Along the top of the switchboard's front runs a coloured strip. This job is the piece for the 425 wide sections at the two ends of the row, 400 a year, one design for left and right.

Take the frame's front plane, the section's middle and the floor as datum. The door below ends at z 1972, with its face 25 in front of the frame; the strip is to be flush with it. Pipes overhead drip, and no drop may fall on the door's upper edge or its seal. The frame ends at z 2000, and bolt heads stand 11 above it which should not be seen from the front.

The frame's rim has 6.5 mm holes at x ±158.5, z 1987.5, and can be reached from inside. No screws may show. At the row's end a plastic cap, 21 deep and 21.8 high, goes in behind the strip's face and shares the screw there. The strip carries only itself.

A J section answers all but one of these demands with two bends. The long leg is the visible face, 25 in front of the frame, from z 1975 to 2030, so it hides the bolt heads up to 19 mm above them. The web below spans the whole 25 mm back to the frame and so roofs the door's edge and seal. The short leg, 22 high, lies against the frame's rim.

Two 4.3 mm holes in the short leg take thread-forming 5.5 screws driven from inside the frame, so the front stays free of heads. They lie equally far from both ends, and one part therefore suits either end of the row.

Between the legs 22 mm stay clear, which admits the 21 mm cap.

The drip demand takes the roof as well. Alone, the J is a trough, open above and without a drain; what drips into it, or runs into it off a flat roof, would leave at its open end, only 1 mm beyond the door's edge, and wet the door's upper corner and the end of the seal. The roof's designer is therefore asked to cover the trough: the roof sheet under the bolt heads is to reach 28 mm further forward, to 23 in front of the frame and so 0.5 behind the long leg, and be as wide as the strip, with its front edge and both ends turned up 15 mm, the corners welded tight and the slit to the long leg sealed, so that it drains to the rear. There it is to reach 20 mm further back, to 615 behind the frame's front plane, and be turned down 10 mm, so that the water drops clear of the rear panel and its air slots. The next section's roof needs the same, and a channel is to cap the two turned-up ends where they meet, or drops fall through the 4 mm joint between the strips onto the same corner. The channel ends behind the long legs, so the joint between these is filled with sealant from the channel up. The present roof is flat and ends 5 behind the frame's front plane, so the drip demand is not yet met; it will be only when these roofs, the sealed slit and the channel are in place. The strip suits them as it is: its long leg rises above the turned-up edges and the channel, and hides them. The model below shows only the strip.

The material is 1.5 mm DC01, laser cut, bent with a gooseneck punch because the legs stand so close, and powder coated blue. The length is 421, which leaves 2 mm to each side of the section.

CAD program (OpenSCAD, mm):

```openscad
// Narrow header: the strip for a 425 wide section.
// x = 0 is the section's middle, y = 0 the frame's front plane, and z = 0 the strip's lower edge, 1975 above the floor.
// The trough is still open: the roof that is to cover it, with its turned-up edge 0.5 behind the high front, is not made yet.

$fn = 96;

NARROW = 425;
HEIGHT = 2000;
THIN = 1.5;
PILOT = 4.3;
HEADER_Z = 1975;
HEADER_HEIGHT = 55;
HEADER_SCREW_INSET = 54;
HEADER_SCREW_Z = (HEADER_Z + HEIGHT) / 2;
FRONT = 25;
EPS = 0.01;

width = NARROW;
back_height = HEIGHT - HEADER_Z - 3;
bend = 2 * THIN;  // outside radius; the inside radius is THIN

// Section of the channel, filled, with its walls and floor moved in by inset.
module trough(inset, top) {
    hull() {
        translate([inset - FRONT, bend])
            square([FRONT - 2 * inset, top - bend]);
        for (y = [bend - FRONT, -bend])
            translate([y, bend])
                circle(r = bend - inset);
    }
}

// Folded sheet: a high front, a floor and a low back flange.
module profile() {
    difference() {
        trough(0, HEADER_HEIGHT);
        trough(THIN, HEADER_HEIGHT + 1);
        translate([-THIN - EPS, back_height])
            square([THIN + 2 * EPS, HEADER_HEIGHT]);
    }
}

difference() {
    rotate([90, 0, 90])
        linear_extrude(height = width - 4, center = true)
            profile();

    // Screw holes in the back flange
    for (side = [-1, 1])
        translate([side * (width / 2 - HEADER_SCREW_INSET), EPS, HEADER_SCREW_Z - HEADER_Z])
            rotate([90, 0, 0])
                cylinder(d = PILOT, h = THIN + 2 * EPS);
}
```
